- Datum: joint face to the motor housing on the shaft axis; z rearward, y up.
- It closes the motor's rear, carries the rear bearing and houses the encoder.
- Housing: register bore 93, M4 threads at (±45, ±26.3), 1.5 mm O-ring cord.
- Bearing 15 x 35 x 11, z −9.2 to 1.8; its outer ring must slide. A wave washer works at 1.7 mm height behind it. The shaft runs on to the encoder, 12 mm thick from z 2.3 to 8.8. Radial load 265 N.
- Encoder, 48 mm across, z 9.3 to 23.3; its spring mount takes M3 screws at (±31, ±4.5), z 23.3.
- A 7 x 17 mm plug header stands at radius 30.5, 75°, up to z 3.4; sensor leads pass at 120° to 160°.
- Connector housing on top, y 49.5: M3 sealing screws, as their holes open into the chamber, at x ±30.2, z 26.5 and x 0, z 4.8; leads pass at z 14.8.
- Cover at z 30.9: M3 at (±44.3, ±16.8), (±19, 45.3), (±21.6, −37.4).
- One M4 earth screw.
- 125 °C; 6,000 yearly.

One casting has to hold a bearing, an encoder mount, a lead passage and three screwed faces, so die-cast A380 fits the job. The chamber opens rearward along the die's pull; a single slide forms the 50 x 11 mm lead window in the top pad.

Spigot and bearing seat are turned in one chucking, which keeps the rotor central. The seat is 35.02 mm, so the outer ring slides under the wave washer, and a groove for an O-ring keeps it from turning. The hub reaches forward into the motor, which saves length behind the joint.

The floor is 3.8 mm thick, with ribs from hub to wall. An arc-shaped window, 13 mm wide, lets the header and the sensor leads through. Two long bosses rise to z 23.3, level with the encoder's back, each with two M3 threads and a web to the wall. The earth screw has its own machined boss at (28, 20), reachable from the rear.

The model, in CadQuery:

```python
"""Rear bell."""

import math
import cadquery as cq

BODY_L = 171.9
FLANGE = 98
STOCK = 0.6  # on the machined faces of the castings
DRAFT, DRAFT_IN = 1, 2  # outside and inside of the castings
PITCH = {3: 0.5, 4: 0.7, 6: 1, 8: 1}
CLEAR = {3: 3.4, 4: 4.5}
DRILL_POINT = 140
LEAD_IN = 0.6  # chamfer of spigots and bores
SEAT_PLAY = 0.08  # a spigot in its register
CORD_GROOVE_W = 2.1
CORD_GROOVE_DEEP = 1.15
CORD_GROOVE_AT = 1.6
CREEP_GROOVE_DEEP = 1.25  # an O-ring in each bearing seat keeps the outer ring from creeping in the warm aluminium
FLANGE_T = 10.2
BOLT_CIRCLE = 115
SCREW_A = 45
SCREW_B = 26.3
SPIGOT_L, SPIGOT_WALL = 5, 3.7
HOUSING_L = 127
CORNER_FLAT = BOLT_CIRCLE / 2 - 8.3  # the corners clear an ISO 7089 washer and an ISO 4032 nut of M8
TOP_LUG_W = 62
TOP_LUG_R = 3
SIDE_LUG_TO = 31.5
SIDE_LUG_R = 1.2
ROOT_R = 0.8
REAR_REGISTER = 93
JOINT = FLANGE_T + HOUSING_L  # station of the rear bell's face, its z = 0; stations count rearward from the motor's mounting face
COVER_T = 3
COVER_GAP = 0.8
COVER_AT = BODY_L - COVER_T
BELL_L = COVER_AT - COVER_GAP - JOINT
BELL_R, BELL_FLANGE_T, CHEEK_H, CHEEK_R, PAD_W, PAD_H = 47.9, 5.5, 44.8, 3.5, 71, 49.5
CHAMBER_R, CHAMBER_W, CHAMBER_H, REAR_WALL = 44, 63.4, 43, 3.2
COVER_SCREW, COVER_TOP_SCREW, COVER_LOW_SCREW = (44.3, 16.8), (19, 45.3), (43.2, 300)  # x and y in the cheeks and under the pad; radius and angle below
COVER_BOSS_D = 8.4
COVER_TAP = 7.2
REAR_BEARING, REAR_BEARING_AT = (15, 35, 11, 21.4), 128  # 6202
WAVE_H = 1.7
REAR_HUB_D, REAR_HUB_FROM, REAR_HUB_TO, REAR_SHAFT_HOLE, REAR_SLIDE = 43, 127 - JOINT, 6.5, 15, 0.02
REAR_FLOOR = REAR_BEARING_AT + REAR_BEARING[2] + WAVE_H - JOINT
REAR_CREEP_AT = REAR_BEARING_AT + REAR_BEARING[2] / 2
LEAD_WINDOW_AT, LEAD_WINDOW_W, LEAD_WINDOW = 31, 13, (62, 152)
BOSS_D = 8
BOSS_H = 10.1
BOSS_TAP = 6.6
SPOT_FACE_D = 12
EARTH_BOSS = (28, 20)
PAD_WINDOW, PAD_WINDOW_AT = (50, 11), 152
FOOT_SCREW = (30.2, 163.7)
LONG_SCREW_AT = 142
LONG_SCREW_TAP = 9
ENCODER_L = 14
ENCODER_AT = 146.5
ENCODER_END = ENCODER_AT + ENCODER_L
FLEXURE_SEAT = ENCODER_END - JOINT  # the bell's bosses are level with the encoder's back
FLEXURE_BOSS = 31
FLEXURE_BOSS_W = 6.4
FLEXURE_PAIR = 9


def tan(degrees):
    return math.tan(math.radians(degrees))


def polar(radius, degrees):
    return radius * math.cos(math.radians(degrees)), radius * math.sin(math.radians(degrees))


def four(x, y):
    return [(x, y), (-x, y), (-x, -y), (x, -y)]


REAR_SCREWS = four(SCREW_A, SCREW_B)
COVER_SCREWS = four(*COVER_SCREW) + [(side * x, y) for x, y in (COVER_TOP_SCREW, polar(*COVER_LOW_SCREW)) for side in (1, -1)]
FLEXURE_SCREWS = four(FLEXURE_BOSS, FLEXURE_PAIR / 2)
FOOT_SCREWS = [(side * FOOT_SCREW[0], FOOT_SCREW[1]) for side in (1, -1)]
HOOD_SCREWS = [*FOOT_SCREWS, (0, LONG_SCREW_AT)]


def turned(*corners):
    """Corners (r, z) revolved about z."""
    return cq.Workplane("XZ").polyline(corners).close().revolve(360, (0, 0, 0), (0, 1, 0))


def rounded(width, height, radius):
    """A plate with round corners, 1 thick."""
    return cq.Workplane().sketch().rect(width, height).vertices().fillet(radius).finalize().extrude(1)


def sharp_corners(face):
    """The vertices at which an outline changes direction."""
    corners = []
    for v in face.Vertices():
        a, b = [e.tangentAt(t) for e in face.Edges() for t in (0, 1) if (e.positionAt(t) - v.Center()).Length < 1e-4]
        if a.cross(b).Length > tan(1):
            corners.append(v)
    return corners


def smooth_outline(plate, radius):
    """The underside of a plate that lies on z = 0, its sharp corners rounded."""
    face = cq.Face.makeFromWires(plate.faces("<Z").val().outerWire())
    return face.fillet2D(radius, sharp_corners(face))


def drafted(face, start, end, angle):
    """A smooth outline extruded from z = start to z = end, its walls leaning in by the angle on the way."""
    up, height = cq.Vector(0, 0, 1), abs(end - start)
    inset = height * tan(angle)
    plate = cq.Solid.extrudeLinear(face, up)
    walls, rim = [], []
    for edge in face.Edges():
        first, middle, last = [edge.positionAt(t) for t in (0, 0.5, 1)]
        normals = [up.cross(edge.tangentAt(t)) for t in (0, 0.5, 1)]
        lean = inset if plate.isInside(middle + normals[1] * 0.01 + up * 0.5) else -inset
        tips = [p + n * lean for p, n in zip((first, middle, last), normals)]
        if edge.geomType() == "LINE":
            rim.append(cq.Edge.makeLine(tips[0], tips[2]))
            corners = [first + up * start, last + up * start, tips[2] + up * end, tips[0] + up * end]
            walls.append(cq.Face.makeFromWires(cq.Wire.makePolygon(corners, close=True)))
        else:
            rim.append(cq.Edge.makeThreePointArc(*tips))
            centre, radius = edge.arcCenter(), edge.radius()
            tip_radius = (tips[1] - centre).Length
            low_r, high_r = (radius, tip_radius) if start < end else (tip_radius, radius)
            sweep = math.degrees(edge.Length() / radius)
            turn = math.degrees(math.atan2(middle.y - centre.y, middle.x - centre.x)) - sweep / 2
            cone = cq.Solid.makeCone(low_r, high_r, height, angleDegrees=sweep)
            cone = cone.moved(cq.Location((centre.x, centre.y, min(start, end)), (0, 0, 1), turn))
            walls += [f for f in cone.Faces() if f.geomType() == "CONE"]
    root = face.moved(cq.Location((0, 0, start)))
    tip = cq.Face.makeFromWires(cq.Wire.assembleEdges(rim)).moved(cq.Location((0, 0, end)))
    return cq.Workplane(obj=cq.Solid.makeSolid(cq.Shell.makeShell([root, tip, *walls])))


def drill_depth(d, thread):
    """How deep the tip of the tap drill goes."""
    return thread + 3 * PITCH[d] + (d - PITCH[d]) / 2 / tan(DRILL_POINT / 2)


def tapped(d, thread):
    """A blind tapped hole, from z = 0 down."""
    core = (d - PITCH[d]) / 2
    return turned((0, 0), (0, -drill_depth(d, thread)), (core, -thread - 3 * PITCH[d]), (core, -thread), (d / 2, -thread), (d / 2, 0))


def spigot_cut(register, reach):
    """What the lathe takes off round a spigot that stands on z = 0: shoulder, seat, O-ring groove, lead-in and end."""
    r, root, groove = (register - SEAT_PLAY) / 2, register / 2 - CORD_GROOVE_DEEP, CORD_GROOVE_AT + CORD_GROOVE_W
    inner, top = register / 2 - SPIGOT_WALL - 1, SPIGOT_L + 2 * STOCK
    return turned((r, 0), (reach, 0), (reach, top), (inner, top), (inner, SPIGOT_L), (r - LEAD_IN, SPIGOT_L), (r, SPIGOT_L - LEAD_IN),
                  (r, groove), (root, groove), (root, CORD_GROOVE_AT), (r, CORD_GROOVE_AT))


def creep_groove(bearing, middle):
    """The groove for the O-ring in a bearing's seat."""
    root, start, end = bearing[1] / 2 + CREEP_GROOVE_DEEP, middle - CORD_GROOVE_W / 2, middle + CORD_GROOVE_W / 2
    return turned((0, start), (root, start), (root, end), (0, end))


def flange_outline():
    plate = (
        cq.Workplane().rect(FLANGE, FLANGE).extrude(1)
        .intersect(cq.Workplane().rect(2 * CORNER_FLAT, 2 * CORNER_FLAT).extrude(1).rotate((0, 0, 0), (0, 0, 1), 45))
        .union(rounded(TOP_LUG_W, FLANGE, TOP_LUG_R))
        .union(rounded(FLANGE, 2 * SIDE_LUG_TO, SIDE_LUG_R))
    )
    return smooth_outline(plate, ROOT_R)


def bell_outline(pad_top=PAD_H):
    """The rear bell's body at its root."""
    plate = (
        cq.Workplane().circle(BELL_R).extrude(1)
        .union(rounded(FLANGE, CHEEK_H, CHEEK_R))
        .union(rounded(PAD_W, PAD_H, 1).translate((0, pad_top - PAD_H / 2, 0)))
    )
    return smooth_outline(plate, 1)


def chamber_outline():
    plate = (
        cq.Workplane().circle(CHAMBER_R).extrude(1)
        .union(rounded(CHAMBER_W, CHAMBER_H, 3).translate((0, CHAMBER_H / 2, 0)))
        .cut(cq.Workplane().rect(FLANGE, FLANGE).extrude(1).translate((0, CHAMBER_H + FLANGE / 2, 0)))
        .cut(cq.Workplane().pushPoints(COVER_SCREWS).circle(COVER_BOSS_D / 2).extrude(1))
    )
    return smooth_outline(plate, 3)


def pad_window(below=4.5, above=2.0):
    """The way for the leads through the top of the rear bell."""
    window = smooth_outline(cq.Workplane().rect(*PAD_WINDOW).extrude(1), 4)
    return (
        drafted(window, CHAMBER_H - below, PAD_H + above, -DRAFT_IN)
        .rotate((0, 0, 0), (1, 0, 0), -90)
        .translate((0, 0, PAD_WINDOW_AT - JOINT))
    )


def lead_window():
    inner, outer = LEAD_WINDOW_AT - LEAD_WINDOW_W / 2, LEAD_WINDOW_AT + LEAD_WINDOW_W / 2
    start, end = LEAD_WINDOW
    window = (
        cq.Workplane()
        .moveTo(*polar(inner, start))
        .threePointArc(polar(inner, (start + end) / 2), polar(inner, end))
        .tangentArcPoint(polar(outer, end), relative=False)
        .threePointArc(polar(outer, (start + end) / 2), polar(outer, start))
        .tangentArcPoint(polar(inner, start), relative=False)
        .close()
    )
    return drafted(cq.Face.makeFromWires(window.val()), REAR_WALL, -STOCK, 3)


def rear_bell_casting():
    back, pad_top, slope = BELL_L + STOCK, PAD_H + 0.9, tan(DRAFT_IN)
    spigot, spigot_end, bore, hub = REAR_REGISTER / 2, -SPIGOT_L - STOCK, REAR_BEARING[1] / 2, REAR_HUB_D / 2
    bell = drafted(flange_outline(), -STOCK, BELL_FLANGE_T, DRAFT)
    bell = bell.union(drafted(bell_outline(pad_top), -STOCK, back, DRAFT))
    bell = bell.cut(drafted(chamber_outline(), back, REAR_WALL, 1.5).faces("<Z").edges().fillet(1))
    bell = bell.union(turned((spigot + STOCK, -STOCK), (spigot + STOCK - 0.2, spigot_end), (spigot - SPIGOT_WALL + 0.3, spigot_end), (spigot - SPIGOT_WALL, -STOCK)))
    bell = bell.union(turned((0, REAR_HUB_FROM), (hub - 0.4, REAR_HUB_FROM), (hub, -STOCK), (hub, REAR_WALL), (hub - 0.3, REAR_HUB_TO), (0, REAR_HUB_TO)))
    bell = bell.union(cq.Workplane(obj=cq.Solid.makeCone(BOSS_D / 2 + 0.3, BOSS_D / 2, BOSS_H + STOCK - REAR_WALL, cq.Vector(*EARTH_BOSS, REAR_WALL))))

    # for the flexure's feet
    slot = cq.Workplane().slot2D(FLEXURE_PAIR + FLEXURE_BOSS_W, FLEXURE_BOSS_W, 90)
    boss = drafted(cq.Face.makeFromWires(slot.val()), FLEXURE_SEAT + STOCK, REAR_WALL, -DRAFT_IN)
    for side in (1, -1):
        bell = bell.union(boss.translate((side * FLEXURE_BOSS, 0, 0)))

    # from these bosses to the wall
    web_l = CHAMBER_R - FLEXURE_BOSS + 2
    webs = (
        cq.Workplane(origin=(0, 0, REAR_WALL - 1))
        .pushPoints([(side * (FLEXURE_BOSS + web_l / 2), 0) for side in (1, -1)])
        .rect(web_l, 3.2)
        .extrude(FLEXURE_SEAT - 2 - (REAR_WALL - 1), taper=DRAFT_IN)
    )
    bell = bell.union(webs)

    # ribs from the hub to the wall
    ribs = (
        cq.Workplane(origin=(0, 0, REAR_WALL - 1))
        .polarArray((hub + CHAMBER_R) / 2, 180, 180, 4)
        .rect(CHAMBER_R - hub + 2, 3)
        .extrude(REAR_HUB_TO - 0.5 - (REAR_WALL - 1), taper=3)
    )
    bell = bell.union(ribs)

    bell = bell.cut(turned((0, REAR_HUB_FROM), (bore - 0.3, REAR_HUB_FROM), (bore - 0.3 - (REAR_FLOOR - REAR_HUB_FROM) * slope, REAR_FLOOR - STOCK), (REAR_SHAFT_HOLE / 2 + 0.2, REAR_FLOOR - STOCK),
                           (REAR_SHAFT_HOLE / 2, REAR_HUB_TO), (0, REAR_HUB_TO)))
    return bell.cut(lead_window()).cut(pad_window())


bore = (REAR_BEARING[1] + REAR_SLIDE) / 2
bell = rear_bell_casting()
bell = bell.cut(spigot_cut(REAR_REGISTER, FLANGE).rotate((0, 0, 0), (0, 1, 0), 180))
bell = bell.cut(turned((0, REAR_HUB_FROM), (bore + LEAD_IN, REAR_HUB_FROM), (bore, REAR_HUB_FROM + LEAD_IN), (bore, REAR_FLOOR), (0, REAR_FLOOR)))
bell = bell.cut(creep_groove(REAR_BEARING, REAR_CREEP_AT - JOINT))
bell = bell.intersect(
    cq.Workplane()
    .box(2 * FLANGE, 2 * FLANGE, 2 * FLANGE, centered=(True, False, False))
    .translate((0, PAD_H - 2 * FLANGE, BELL_L - 2 * FLANGE))
)
for places, high, thread in ((FLEXURE_SCREWS, FLEXURE_SEAT, 3), ([EARTH_BOSS], BOSS_H, 4)):
    for x, y in places:
        bell = bell.cut(cq.Workplane(origin=(x, y, high)).circle(SPOT_FACE_D / 2).extrude(STOCK))
        bell = bell.cut(tapped(thread, BOSS_TAP).translate((x, y, high)))
for x, y in COVER_SCREWS:
    bell = bell.cut(tapped(3, COVER_TAP).translate((x, y, BELL_L)))
bell = bell.cut(cq.Workplane().pushPoints(REAR_SCREWS).circle(CLEAR[4] / 2).extrude(BELL_FLANGE_T))
for x, z in HOOD_SCREWS:
    bell = bell.cut(tapped(3, LONG_SCREW_TAP).rotate((0, 0, 0), (1, 0, 0), -90).translate((x, PAD_H, z - JOINT)))

result = bell
```
